- Carries current from a harness plug into an outboard regulator, through a plastic socket moulded round it.
- Datum: x outward from the housing's end face, z = 0 in the blade's middle plane.
- Plug: takes a plain 6.3 x 0.8 mm tab with a tapered tip, ending at x = 13.5.
- Socket: plastic surrounds the blade from x = -4.3 to 3.
- Inside: a copper upright, at least 8.5 mm wide, presents a flat face at x = -8.4, from z = -1.9 to z = -7.5. It may sit 0.5 mm off the blade's centre line. The two are soldered.
- Neighbouring blades: 11 mm pitch.
- Up to 45 A rms, continuous; a worn contact adds 0.5 mΩ. Its heat must leave through the upright.
- Pull of 30 N outward; the plug also pushes inward.
- Quantity: 100,000 a year.

Heat decides the material. A worn contact makes 45² × 0.0005 = 1.0 W, which must travel about 16 mm through 5 mm² of metal. In CuCr1Zr, at about 320 W/mK, that costs 10 K; in brass, at about 120 W/mK, it would cost 27 K. The alloy is also stronger than pure copper.

The blade is stamped from 0.8 mm strip, the tab's own thickness, and tinned. Its last 1.1 mm is coined down to 0.4 mm, and the corners are cut, so it finds the receptacle.

In the plastic it widens to 8.5 mm, narrows to 6.3 mm for 4.1 mm, and widens again. The plastic in that waist locks it both ways; 30 N on shoulders of 2 × 1.1 × 0.8 mm is 17 MPa.

The tail turns through 90° with an inner radius of 0.8 mm and lies flat on the upright for 5.6 mm. At 8.5 mm wide it leaves 2.5 mm to the next tail.

The model, in build123d:

```python
"""Blade."""

from functools import cache
from math import radians, tan
from build123d import *

SOCKET_Z = 10.5
TAB_W, TAB_T, TAB_TIP_X, TAB_LEAD = 6.3, 0.8, 13.5, 1
TIP_T, BEVEL_ANGLE, BLADE_R = 0.4, 10, 0.4
TAIL_W, WING_X, WAIST_X, TAIL_X, RISER_X = 8.5, 2.3, 0.7, -3.4, -8
TIPS_Z = 3
TAIL_Z = TIPS_Z - SOCKET_Z


def slope(angle):
    return tan(radians(angle))


def crank(points, thickness, width):
    """A strip bent along points (x, z), with inner radii of one thickness."""
    with BuildPart() as strip:
        with BuildLine(Plane.XZ):
            FilletPolyline(points, radius=1.5 * thickness)
        with BuildSketch(Plane.YZ.offset(points[0][0])):
            with Locations((0, points[0][1])):
                Rectangle(width, thickness)
        sweep()
    return strip.part


def blade_edge():
    """One side of the blade from its tip inward: wings and a waist lock it in the plastic."""
    tab, tail = TAB_W / 2, TAIL_W / 2
    return [(TAB_TIP_X, tab - TAB_LEAD), (TAB_TIP_X - TAB_LEAD, tab), (WING_X, tab), (WING_X, tail), (WAIST_X, tail),
            (WAIST_X, tab), (TAIL_X, tab), (TAIL_X, tail)]


@cache
def make_blade():
    """Its tail turns toward -z, where it laps the copper upright."""
    edge = blade_edge() + [(RISER_X - TAB_T, TAIL_W / 2)]
    with BuildPart() as blade:
        add(crank([(TAB_TIP_X, 0), (RISER_X, 0), (RISER_X, TAIL_Z)], TAB_T, TAIL_W))
        with BuildSketch() as plan:
            Polygon(*edge, *[(x, -y) for x, y in reversed(edge)], align=None)
            fillet(plan.vertices().filter_by_position(Axis.X, TAIL_X, WING_X), BLADE_R)
        extrude(amount=SOCKET_Z, both=True, mode=Mode.INTERSECT)
        with BuildSketch(Plane.XZ):
            Polygon((TAB_TIP_X, TIP_T / 2), (TAB_TIP_X, TAB_T), (TAB_TIP_X - (TAB_T - TIP_T / 2) / slope(BEVEL_ANGLE), TAB_T), align=None)
            mirror(about=Plane.XZ)
        extrude(amount=TAB_W, both=True, mode=Mode.SUBTRACT)
    return blade.part


result = make_blade()
```
